To fold a drone's arm, the user lifts a cross bar out of its notch with thumb and finger, one at each end. We need the grip for the bar's ends; 480 a year.

The bar is 4 mm thick and stands across the hinge block. Its shoulder lies 0.3 mm outside the block's flat cheek. Beyond the shoulder it continues for 5 mm: first a 1.5 mm relief, then an M3 male thread to the end. The bar slides 5 mm upward along the cheek, against a spring force that reaches 2.9 N at each end. Wet or gloved fingers must not slip off, and the bar must not slide out sideways.

A force of 2.9 N is small, so the grip's shape matters and its strength doesn't. The knob is a 10 mm disc on a 6 mm neck. The neck is 2 mm long and seats on the bar's shoulder, so the disc stands 2.3 mm away from the cheek. A fingertip lifts the disc from below, and its pad presses into the groove behind the 2 mm rim, which helps to keep it from slipping off the end. The neck is wider than the bar, so its face meets the cheek after 0.3 mm and keeps the bar from sliding out.

The knob is 5 mm long, the same as the bar's threaded end, which finishes flush. The M3 thread goes right through. The bar's relief takes the first 1.5 mm, and about 3 mm of thread hold. The outer rim has a 1 mm chamfer for the fingers.

With a through thread and no features across the axis, it is turned, tapped and parted off from 6061 bar in one chucking.

The model, in build123d:

```python
"""Latch knob."""

from functools import cache
from build123d import *

LATCH_KNOB_D = 10
LATCH_KNOB_L = 5


def outline(points, radius=0):
    """A polygon with rounded corners."""
    turning = sum(a[0] * b[1] - b[0] * a[1] for a, b in zip(points, [*points[1:], points[0]]))
    with BuildSketch() as sketch:
        Polygon(*(points if turning > 0 else points[::-1]), align=None)
        if radius:
            fillet(sketch.vertices(), radius)
    return sketch.sketch


def turned(profile):
    """Revolves a profile of (radius, z) about the z axis."""
    revolve(Plane.XZ * outline(profile), Axis.Z)


def latch_knob_profile():
    r = LATCH_KNOB_D / 2
    return [(1.5, LATCH_KNOB_L), (r - 1, LATCH_KNOB_L), (r, LATCH_KNOB_L - 1), (r, 2), (r - 2, 2), (r - 2, 0), (1.5, 0)]


@cache
def make_latch_knob():
    with BuildPart() as knob:
        turned(latch_knob_profile())
    return knob.part


result = make_latch_knob()
```
